A robot's left arm is a hollow two-part shell, 116 mm deep at the shoulder. Design the half that faces the body. Datum: shoulder axis, x outward from the arm's inner side, y to the rear, z up.

- A 16 mm shaft collar enters along x at y = z = 0.
- The shaft carries a 5 mm metal spar inside the arm, its near face at x = 15. Its 4.5 mm holes (y, z) are at (±17, 30), (28, −55), (−16, −55), (35, −142) and (−1, −142). A 15 mm hole at (10, −80) leaves room for a screw well.
- The outer half has six screw bosses, tips at (x, y, z) = (28, −52, −393), (42, −8, −305), (42, 18, −190), (44, 10, −80), (34, ±40, −8).
- The shell ends at the wrist, z = −412. The hand's plug reaches up inside it to z = −380, and has a 14 mm hole along x at (y, z) = (−52, −393).

Visitors tug the hand sideways with 20 N at y = −100, z = −500. No screws may show from outside. 1,000 a year.

The tug sets the inside of this half. About the spar's lowest holes, 20 N gives 7.2 N·m. Over the 172 mm between top and bottom rows that is 42 N on the upper pair and 62 N on the lower, or 31 N a screw. The hand also hangs 117 mm ahead of the lower pair's middle, and the upper pair's 42 N acts 17 mm ahead of it, the same way as the tug. Together they add a twist of 3.05 N·m. If the lower pair takes it alone, 36 mm apart, the worse screw gets 85 N more, 116 N in all. Tapping screws in moulded bosses hold that, so the half is injection-moulded ABS with 2.5 mm walls.

Six 7 mm bosses end at x = 15, where the spar lies. A rib runs through each pair from flank to flank, so the pull goes into the sides of the shell and not only into its thin face.

The screws that close the arm come from the body's side, where nobody sees them. Each sits in a 13 mm well that reaches out to the other half's boss, so one short screw length serves all six.

The shaft's hole is 17 mm, 0.5 mm clear all round, because the spar carries the arm and not this edge.

The model, in CadQuery:

```python
"""Arm inner left."""

import math
import cadquery as cq

WALL = 2.5
DRAFT = 1.5
EDGE_DRAFT = 0.75
SEAM = 0.2
PAST = 3
ARM_ROWS = [
    (-440, -72, 29, 17, 23, 23, 2.2, 2.2),
    (-410, -60, 32, 19, 26, 26, 2.2, 2.2),
    (-350, -29, 43, 24, 31, 31, 2.2, 2.2),
    (-280, 4, 52, 28, 35, 35, 2.2, 2.2),
    (-200, 19, 52, 25, 31, 36, 2.3, 2.2),
    (-120, 16, 53, 21, 22, 41, 2.6, 2.2),
    (-60, 6, 57, 18, 18, 45, 4, 2.2),
    (-10, 0, 58, 17, 17, 45, 5, 2.3),
    (20, 0, 53, 16, 16, 38, 5, 2.3),
    (41, 0, 41, 14, 14, 25, 4.5, 2.2),
    (53, 0, 26, 12, 10, 13, 3.5, 2.2),
    (58, 0, 12, 11, 5, 5, 2.5, 2.2),
]
WRIST_Z, ARM_GATE_Y = -412, 70.5
BOSS_D, PILOT_D, WELL_D, WELL_BORE, WELL_FLOOR, RIB_T, BOSS_DRAFT = 7, 2.8, 13, 9, 2.5, 1.5, 0.55
ARM_FIX = [(28, -52, -393), (42, -8, -305), (42, 18, -190), (44, 10, -80), (34, 40, -8), (34, -40, -8)]  # seat x, y, z
HUB_X = 15
COLLAR_D = 16
SPAR_ROWS = [(30, 0, 17), (-55, 6, 22), (-142, 17, 18)]


def slope(degrees):
    return math.tan(math.radians(degrees))


def blend(rows, step):
    """Rows at even steps, on curves that pass through the given ones and never overshoot them."""
    gaps = [math.hypot(b[0] - a[0], max(abs(v - u) for u, v in zip(a[1:], b[1:]))) for a, b in zip(rows, rows[1:])]
    rates = [[(v - u) / h for u, v in zip(a, b)] for a, b, h in zip(rows, rows[1:], gaps)]
    slopes = [rates[0], *([2 * p * q / (p + q) if p * q > 0 else 0 for p, q in zip(a, b)] for a, b in zip(rates, rates[1:])), rates[-1]]
    out, count = [], round(sum(gaps) / step)
    for i in range(count + 1):
        s, k = i * sum(gaps) / count, 0
        while k < len(gaps) - 1 and s > gaps[k]:
            s, k = s - gaps[k], k + 1
        t, h = s / gaps[k], gaps[k]
        out.append([(1 + 2 * t) * (1 - t) ** 2 * a + t * (1 - t) ** 2 * h * p + t * t * (3 - 2 * t) * b + t * t * (t - 1) * h * q
                    for a, b, p, q in zip(rows[k], rows[k + 1], slopes[k], slopes[k + 1])])
    return out


def arch(fullness, count):
    """Half a unit superellipse from (1, 0) over (0, 1) to (-1, 0), with its points crowded at the corners."""
    crowd, quarter = 0.8 * (1 - 2 / fullness), []
    for k in range(count + 1):
        s = 2 * k / count - 1
        turn = math.pi / 4 * (1 + s - crowd * math.sin(math.pi * s) / math.pi)
        c, n = abs(math.cos(turn)), abs(math.sin(turn))
        reach = (c ** fullness + n ** fullness) ** (-1 / fullness)
        quarter.append((c * reach, n * reach))
    return quarter + [(-u, v) for u, v in quarter[-2::-1]]


def inward(rings, inset):
    """The rings moved into the body by inset, square to its surface."""
    count, last, moved = len(rings[0]), len(rings) - 1, []
    middle = rings[last // 2]
    centre = sum(middle, cq.Vector()) * (1 / count)
    sense = (middle[2] - middle[0]).cross(rings[last // 2 + 1][1] - middle[1]).dot(middle[1] - centre)
    for i, ring in enumerate(rings):
        moved.append([])
        for j, point in enumerate(ring):
            across = ring[min(j + 1, count - 1)] - ring[max(j - 1, 0)]
            normal = across.cross(rings[min(i + 1, last)][j] - rings[max(i - 1, 0)][j]).normalized() * math.copysign(1, sense)
            moved[-1].append(point - normal * inset)
    return moved


def lofted(rings, inset=0):
    """A smooth solid through open rings of points, each shut by a straight line."""
    moved = inward(rings, inset)
    for end in (0, -1):
        ring = rings[end]
        square = (ring[len(ring) // 3] - ring[0]).cross(ring[2 * len(ring) // 3] - ring[0]).normalized()
        level = sum(p.dot(square) for p in moved[end]) / len(ring)
        moved[end] = [p + square * (level - p.dot(square)) for p in moved[end]]
    wires = []
    for ring in moved:
        curve = cq.Edge.makeSpline(ring, parameters=[float(k) for k in range(len(ring))])
        wires.append(cq.Wire.assembleEdges([curve, cq.Edge.makeLine(ring[-1], ring[0])]))
    return cq.Workplane(obj=cq.Solid.makeLoft(wires))


def arm_body(inset):
    """The inner half of the left arm."""
    rings, lean = [], slope(DRAFT)
    for z, middle, half, parting, thick, _, full, _ in blend(ARM_ROWS, 11):
        rings.append([cq.Vector(parting - ((thick + PAST) * v - PAST), middle + u * (half - lean * thick * v), z) for u, v in arch(full, 8)])
    return lofted(rings, inset)


def prism(points, start, end):
    """A prism along y through corners (x, z)."""
    return cq.Workplane("XZ", origin=(0, start, 0)).polyline(points).close().extrude(start - end)


def rod(at, profile):
    """A body of revolution from at towards -x, through (diameter, distance) corners."""
    corners = [(0, profile[0][1]), *profile, (0, profile[-1][1])]
    return (
        cq.Workplane("XZ", origin=at)
        .polyline([(-s, -d / 2) for d, s in corners])
        .close()
        .revolve(360, (0, 0, 0), (-1, 0, 0))
    )


def peg(at, d, length):
    """A drafted cylinder that grows towards -x."""
    return rod(at, [(d, 0), (d + 2 * length * slope(BOSS_DRAFT), length)])


def bore(at, d, length):
    return rod(at, [(d, -1), (d, length)])


def bosses(places, length=50):
    """Screw bosses, from their tips into the wall, cored all the way."""
    return [peg(at, BOSS_D, length).cut(pilot(at, length + 1)) for at in places]


def pilot(at, depth):
    return rod(at, [(PILOT_D, -1), (PILOT_D - 2 * depth * slope(BOSS_DRAFT), depth)])


def wells(places, length=80):
    """Screw wells, from their seats out through the wall."""
    return [peg(at, WELL_D, length) for at in places]


def well_bores(places, hole, length=82):
    return [rod(at, [(hole, -1), (hole, WELL_FLOOR), (WELL_BORE, WELL_FLOOR), (WELL_BORE + 2 * length * slope(BOSS_DRAFT), length)]) for at in places]


SPAR_FIX = [(y + way * half, z) for z, y, half in SPAR_ROWS for way in (1, -1)]
SPAR_BOSSES = [(HUB_X, y, z) for y, z in SPAR_FIX]


def spar_ribs(length=30):
    """A rib through each pair of the spar's bosses, from flank to flank"""
    top, grow = HUB_X - 3, RIB_T / 2 + length * slope(BOSS_DRAFT)
    webs = []
    for z, _, _ in SPAR_ROWS:
        web = prism([(top, z - RIB_T / 2), (top, z + RIB_T / 2), (top - length, z + grow), (top - length, z - grow)], -90, 90)
        for at in SPAR_BOSSES:
            if at[2] == z:
                web = web.cut(bore(at, BOSS_D - 2, 40))
        webs.append(web)
    return webs


def arm_side(gap):
    """What lies on the inner side of the arm's parting."""
    rows = [(r[0], r[3]) for r in ARM_ROWS]
    line = [(x - gap, z) for z, x in blend([(-520, rows[0][1]), *rows, (140, rows[-1][1])], 20)]
    return (
        cq.Workplane("XZ", origin=(0, -160, 0))
        .spline(line)
        .lineTo(-140, line[-1][1])
        .lineTo(-140, line[0][1])
        .close()
        .extrude(-320)
    )


def above_wrist():
    """What lies above the wrist; the rear edge has a flat for the gate."""
    middle = ARM_ROWS[1][3]
    above = [
        (middle + 60, WRIST_Z - 60 * slope(EDGE_DRAFT)),
        (middle - 90, WRIST_Z + 90 * slope(EDGE_DRAFT)),
        (middle - 90, 130),
        (middle + 60, 130),
    ]
    return prism(above, -150, ARM_GATE_Y)


def arm_waste():
    """What lies outside the middle of the inner half's wall."""
    block = cq.Workplane(origin=(-90, -140, -420)).box(100 + HUB_X, 280, 470, centered=False)
    return block.intersect(arm_side(1)).cut(arm_body(WALL / 2))


def make_arm_inner_left():
    cavity = arm_body(WALL)
    for tool in [*bosses(SPAR_BOSSES), *spar_ribs()]:
        cavity = cavity.cut(tool)
    part = arm_body(0).intersect(arm_side(SEAM / 2).intersect(above_wrist())).cut(cavity)

    waste = arm_waste()
    for well in wells(ARM_FIX):
        part = part.union(well.cut(waste))
    for hole in [*well_bores(ARM_FIX, 3.9), bore((8, 0, 0), COLLAR_D + 1, 12)]:
        part = part.cut(hole)
    return part


result = make_arm_inner_left()
```
